Two lamps on a microscope stand are dimmed by rotary potentiometers, and each needs a knob that fingers can turn and read. Heights are from the flat pad on which the potentiometer's nut sits.
- Shaft: 6 mm, split, 18 teeth; toothed from 2.6 to 11.9 mm
- To be cleared: a nut 10 mm across flats up to 2 mm, and the threaded neck, 7 mm across, up to 2.5 mm
- The pad is 27 mm across; the knob should not overhang it
- Turns 300° against 10 to 12 N mm, and must show its position
- Pushed on by hand, without a screw
- Wiped with 70% ethanol
- 6,000 a year

A small knob needed 6,000 times a year suits injection moulding, in ABS. It is 25 mm across and 14 mm high, inside the 27 mm pad, and stands 0.5 mm clear of it.

The inside is cored, which leaves a skin of about 2 mm and a central boss 9 mm across. The boss starts 6 mm up inside the knob, well above the nut and threaded neck. Its toothed hole is 5.4 mm deep and narrows from 0.05 to 0.15 mm under the shaft's size, so the split shaft closes slightly and grips.

Twenty shallow flutes give the fingers hold. They run the full height of the side and taper with it, so the mould opens straight. The top is dished by 0.8 mm, with a pointer groove 3 mm long and 1 mm wide.

CAD program (CadQuery, mm):

```python
"""Dimmer knob. Its underside is at z = 0, which is 0.5 mm above the pad."""

from math import acos, cos, degrees, radians, sin, tan
import cadquery as cq

draft = 1
dimmer_d = 25
dimmer_h = 14
pot_shaft = 6


def drafted(d, z0, z1, angle):
    """A boss or cored hole that is d across at z0 and widens toward z1."""
    wide = d / 2 + abs(z1 - z0) * tan(radians(angle))
    low, high = (d / 2, wide) if z1 > z0 else (wide, d / 2)
    cone = cq.Solid.makeCone(low, high, abs(z1 - z0), cq.Vector(0, 0, min(z0, z1)))
    return cq.Workplane(obj=cone)


def turned(*points):
    """A solid of revolution about z from its (diameter, z) corners."""
    return (
        cq.Workplane("XZ")
        .polyline([(d / 2, z) for d, z in points])
        .close()
        .revolve(360, (0, 0, 0), (0, 1, 0))
    )


def polar(r, angle):
    return r * cos(radians(angle)), r * sin(radians(angle))


def fluted(d, count, flute_d, depth, z):
    """The outline, at height z, of a circle with round flutes."""
    r = d / 2
    centre = (d + flute_d) / 2 - depth
    half = degrees(acos((r**2 + centre**2 - (flute_d / 2) ** 2) / (2 * r * centre)))
    step = 360 / count
    outline = cq.Workplane("XY", origin=(0, 0, z)).moveTo(*polar(r, half - step / 2))
    for i in range(count):
        flute = (i + 0.5) * step
        outline = outline.threePointArc(polar(r, i * step), polar(r, flute - half))
        outline = outline.threePointArc(polar(r - depth, flute), polar(r, flute + half))
    return outline.close().val()


def loft(*wires):
    return cq.Workplane(obj=cq.Solid.makeLoft(list(wires)))


def dimmer_knob_room():
    return (
        drafted(dimmer_d - 4.6, dimmer_h - 2.6, 0, draft)
        .cut(drafted(pot_shaft + 3, 6, dimmer_h - 2, draft))
        .union(loft(pot_knurl(-0.05, 6), pot_knurl(-0.15, dimmer_h - 2.6)))
    )


def pot_knurl(over, z):
    """The 6 mm shaft of a potentiometer, with its 18 teeth."""
    return fluted(pot_shaft + over, 18, 0.7, 0.25, z)


part = loft(
    fluted(dimmer_d, 20, 2, 0.4, 0),
    fluted(dimmer_d - 0.5, 20, 2, 0.4, dimmer_h - 1),
)
part = part.union(
    turned(
        (0, dimmer_h - 1),
        (dimmer_d - 1.6, dimmer_h - 1),
        (dimmer_d - 3, dimmer_h),
        (dimmer_d - 5, dimmer_h),
        (dimmer_d - 7, dimmer_h - 0.8),
        (0, dimmer_h - 0.8),
    )
)
part = part.cut(dimmer_knob_room())
# pointer
part = part.cut(
    cq.Workplane("XY", origin=(-dimmer_d / 2 + 5.5, 0, dimmer_h - 1.2))
    .box(3, 1, 1, centered=(True, True, False))
)

result = part
```
